- Leads the cables and hoses of a welding robot up through the middle of its turning base joint, and keeps the joint's grease away from them.
- Heights count upward from the underside of the base's inner floor. The floor has a 98 mm bore from 0 to 23 mm, and the part stands fixed in it.
- A hollow gear with a 106 mm bore turns round it from 35 to 191 mm.
- A lip seal for a 100 mm shaft sits in the turning upper casting, from 226 to 238 mm, and runs round the part at up to 110°/s.
- Two bought flared bushes line the cable way, one at each end. They fit an 86 mm bore, reach 40 mm in, and have 100 mm rims that rest on the end faces.
- Grease outside, moving cables inside. No load beyond the cables' pull.
- 400 a year.

The bush fixes the bore at 86 mm and the seal fixes the outside at 100, so the wall is 7 mm, far more than a cable's pull needs. That is a plain tube, and I turn it from C45 tube stock.

The foot is turned to 98.09 mm over 23 mm. Pressed into the 98 mm bore it holds without screws and closes the floor against grease. Above the floor the outside is 100 mm up to 239 mm, which leaves 3 mm all round inside the turning gear.

The tube is 246 mm long, so it ends 8 mm above the seal. The lip slides at only π × 0.1 m × 110/360 = 0.1 m/s, so I leave the surface unhardened and black it against rust. Turning alone won't do under the lip, though, as its fine spiral would carry grease past: from 224 to 239 mm the outside is plunge-ground to Ra 0.2 to 0.8 µm. Chamfers of 2 mm in both mouths let the bushes start.

The seal slides on over the top edge. A chamfer of only 0.5 mm would leave 99 mm across there, and could cut the lip or fold it under. So the top 7 mm of the outside taper to 94.5 mm, with no burr where the taper meets the ground band, and the upper bush, with its 100 mm rim, goes in after the seal.

The part in CadQuery (millimetres):

```python
"""Cable pipe. Z points up; the underside of the base's inner floor, from which the brief counts heights, lies at z = 122."""

import cadquery as cq

PRESS = 0.02
LEAD_IN = 0.5
POT_FLOOR = (122, 145)  # underside and top of the base's inner floor
PIPE_D, PIPE_BORE, PIPE_TOP = 100, 86, 368
SEAL_TAPER = (94.5, 7)  # diameter at the top, length; the seal slides on over it

bottom, step = POT_FLOOR
r_seat = (PIPE_D - 2 + 4.5 * PRESS) / 2
r_pipe = PIPE_D / 2
r_bore = PIPE_BORE / 2
bore_lead = 2

# the taper takes the place of the outside's last chamfer
outside = [
    (r_seat - LEAD_IN, bottom),
    (r_seat, bottom + LEAD_IN),
    (r_seat, step),
    (r_pipe - LEAD_IN, step),
    (r_pipe, step + LEAD_IN),
    (r_pipe, PIPE_TOP - SEAL_TAPER[1]),
    (SEAL_TAPER[0] / 2, PIPE_TOP),
]
bore = [
    (r_bore + bore_lead, bottom),
    (r_bore, bottom + bore_lead),
    (r_bore, PIPE_TOP - bore_lead),
    (r_bore + bore_lead, PIPE_TOP),
]

result = (
    cq.Workplane("XZ")
    .polyline(outside + bore[::-1])
    .close()
    .revolve(360, (0, 0, 0), (0, 1, 0))
)
```
